Inside a linear bearing, this part leads five endless loops of balls round a 20 mm shaft. It must weigh under 10 g. Angles run clockwise from each loaded row, seen from one end.

- Each loop holds 20 balls of 3.175 mm. Its loaded row is 25.6 mm long, centred 11.59 mm from the axis, touching both shaft and sleeve; rows lie 72° apart.
- The return row runs at 22°, centred 12.5 mm out, in a channel of the sleeve.
- The sleeve's track is 26.35 mm across. It has keyways of 1.5 mm radius, centred 12.7 mm out, at 48°.
- End rings of 24.6 mm bore leave 35.6 mm between them.
- Balls must not fall inward when the shaft is out.
- It bears the balls' drag, and 150 N endwise from badly fed shafts.
- Grease, 0 to 60 °C.
- 50,000 a year; our moulds take at most four side slides.

Acetal bears 150 N on its end at under 3 MPa, stays within 10 g and can be moulded with its grooves finished.

The two rows of a loop lie 4.7 mm apart, so the turns have a 2.35 mm radius. The loop is 66.0 mm long. Its balls touch straight across the bends and fill about 64.7 mm, which leaves 1.3 mm free. Grooves of 1.7 mm radius guide the balls, and 2.4 mm slots let them reach the shaft but not drop out.

Five loops must leave on four slides. One slide forms two of them, and four grooves have walls leaning 18° or 36° so that they release. Two core pins form the bore, which is 20.4 mm at the middle and opens by 0.5° toward each end.

The tube is 26.15 mm across, with 0.1 mm of play all round. Ribs of 1.4 mm radius with tapered ends find the keyways. A length of 35.3 mm leaves 0.15 mm at each end.

The part in build123d (millimetres):

```python
"""Retainer."""

import math
from build123d import *

LENGTH = 42
SEAL_RECESS = 1.3
CHANNEL_D = 28.4  # clears the returning balls
KEYWAY_R = 1.5  # takes a rib of the retainer
KEY_ANGLE = -48  # from the load row
SHAFT_D = 20  # LM20: the bore inscribed in the balls, for a hardened shaft 20 g6
CIRCUITS = 5
BALL_D = 3.175  # 1/8 inch
BALL_PITCH = 3.2
ROW_BALLS = 8  # in each straight
TURN_R = 2.35
RETAINER_BORE = 20.4
BORE_DRAFT = 0.5
SLOT_W = 2.4  # so wide that its lips end in a land
SLOT_HOOK = 95  # degrees that the slot follows each turn
GROOVE_R = 1.7  # about the balls' centres
GROOVE_FLANK = 20  # least slope at which its round floor ends
GROOVE_DRAFT = 2
DIVIDER_H = 0.2  # of the wall between load row and return row, over the balls' centres
WALL_LAND = 0.4  # under the balls' centres
SLIDE_STEP = 90  # four mould slides, not five, form the circuits
RIB_TAPER_L, RIB_TIP_R = 2, 0.8  # finds the keyway
PLAY = 0.1  # round the retainer: less than between its lips and the balls
END_PLAY = 0.15
RING_T = 0.8
SEAL_T = 1.1
SEAT_DEPTH = SEAL_RECESS + SEAL_T
RETAINER_L = LENGTH - 2 * (SEAT_DEPTH + RING_T + END_PLAY)
PITCH_R = (SHAFT_D + BALL_D) / 2
ROW_L = ROW_BALLS * BALL_PITCH
ROW_ANGLES = [n * 360 / CIRCUITS for n in range(CIRCUITS)]
TRACK_D = SHAFT_D + 2 * BALL_D


def slide_angle(row_angle):
    """The way that the mould's slide leaves this circuit."""
    return SLIDE_STEP * round(row_angle / SLIDE_STEP)


def ball_groove(lean):
    """An oval groove, tangent to the pitch circle, so that only its load side opens into the bore.
    Flanks tangent to its round floor guide the balls; its walls open toward the mould's slide, at the angle lean."""
    flank = math.radians(max(GROOVE_FLANK, abs(lean) + GROOVE_DRAFT))
    drop, lip_drop = GROOVE_R * math.tan(flank / 2), math.sqrt(GROOVE_R ** 2 - (SLOT_W / 2) ** 2)
    rim = Plane.YZ.shift_origin((0, -TURN_R, 0)).offset(PITCH_R - drop)
    height = BALL_D / 2 + drop
    outer, inner = 2 * (TURN_R + GROOVE_R), 2 * (TURN_R - GROOVE_R)
    slope, draft = math.tan(math.radians(lean)), math.tan(math.radians(GROOVE_DRAFT))
    spread = abs(slope) + 2 * draft
    with BuildPart() as groove:
        # Outer wall
        with BuildSketch(rim):
            SlotCenterToCenter(ROW_L, outer, rotation=90)
        with BuildSketch(rim.offset(height)), Locations((height * slope / 2, 0)):
            RectangleRounded(outer + height * spread, ROW_L + outer + 2 * height * draft, outer / 2)
        loft(ruled=True)
        # Divider
        for h in (0, drop + DIVIDER_H):
            with BuildSketch(rim.offset(h)), Locations((h * slope / 2, 0)):
                SlotCenterToCenter(ROW_L, inner - h * spread, rotation=90)
        loft(ruled=True, mode=Mode.SUBTRACT)
        # Round floor
        with BuildSketch(rim, mode=Mode.PRIVATE) as oval:
            SlotCenterToCenter(ROW_L, 2 * TURN_R, rotation=90)
        with BuildSketch(Pos(PITCH_R, 0, 0)):
            with BuildLine():
                x, y = -GROOVE_R * math.sin(flank), GROOVE_R * math.cos(flank)
                ThreePointArc((x, y), (-GROOVE_R, 0), (x, -y))
                Polyline((x, -y), (-drop, -GROOVE_R), (-drop, GROOVE_R), (x, y))
            make_face()
        sweep(path=oval.sketch.wire())
        # Land on the return row's outer wall
        with BuildSketch(rim.offset(drop - WALL_LAND)), Locations((-outer / 2, 0)):
            Rectangle(GROOVE_R, ROW_L)
        extrude(amount=GROOVE_R)
        # Slot, through the floor along the slide's way
        with BuildSketch(Pos(Vector(-1, -slope, 0) * GROOVE_R) * rim.offset(drop - lip_drop).location):
            with BuildLine(mode=Mode.PRIVATE) as slot:
                Line((TURN_R, -ROW_L / 2), (TURN_R, ROW_L / 2))
                for way in (1, -1):
                    CenterArc((0, way * ROW_L / 2), TURN_R, 0, way * SLOT_HOOK)
            SlotArc(slot.wire(), SLOT_W)
        extrude(amount=BALL_D, dir=(1, slope, 0))
    return groove.part


def retainer_bore():
    """Narrowest at the middle, where the two core pins meet."""
    end = RETAINER_L / 2
    mouth = RETAINER_BORE / 2 + end * math.tan(math.radians(BORE_DRAFT))
    with BuildPart() as bore:
        with BuildSketch(Plane.XZ):
            Polygon((0, -end), (mouth, -end), (RETAINER_BORE / 2, 0), (mouth, end), (0, end), align=None)
        revolve(axis=Axis.Z)
    return bore.part


bore, end = retainer_bore(), RETAINER_L / 2
grooves = [Rot(0, 0, angle) * ball_groove(slide_angle(angle) - angle) for angle in ROW_ANGLES]
with BuildPart() as rib:
    with BuildSketch(Plane.XZ):
        Polygon((0, -end), (RIB_TIP_R, -end), (KEYWAY_R - PLAY, RIB_TAPER_L - end),
                (KEYWAY_R - PLAY, end - RIB_TAPER_L), (RIB_TIP_R, end), (0, end), align=None)
    revolve(axis=Axis.Z)
with BuildPart() as retainer:
    # A tube whose ribs keep each slot under its track
    Cylinder(TRACK_D / 2 - PLAY, RETAINER_L)
    with PolarLocations(CHANNEL_D / 2 - KEYWAY_R, CIRCUITS, KEY_ANGLE):
        add(rib.part)
    add([bore, *grooves], mode=Mode.SUBTRACT)

result = retainer.part
```
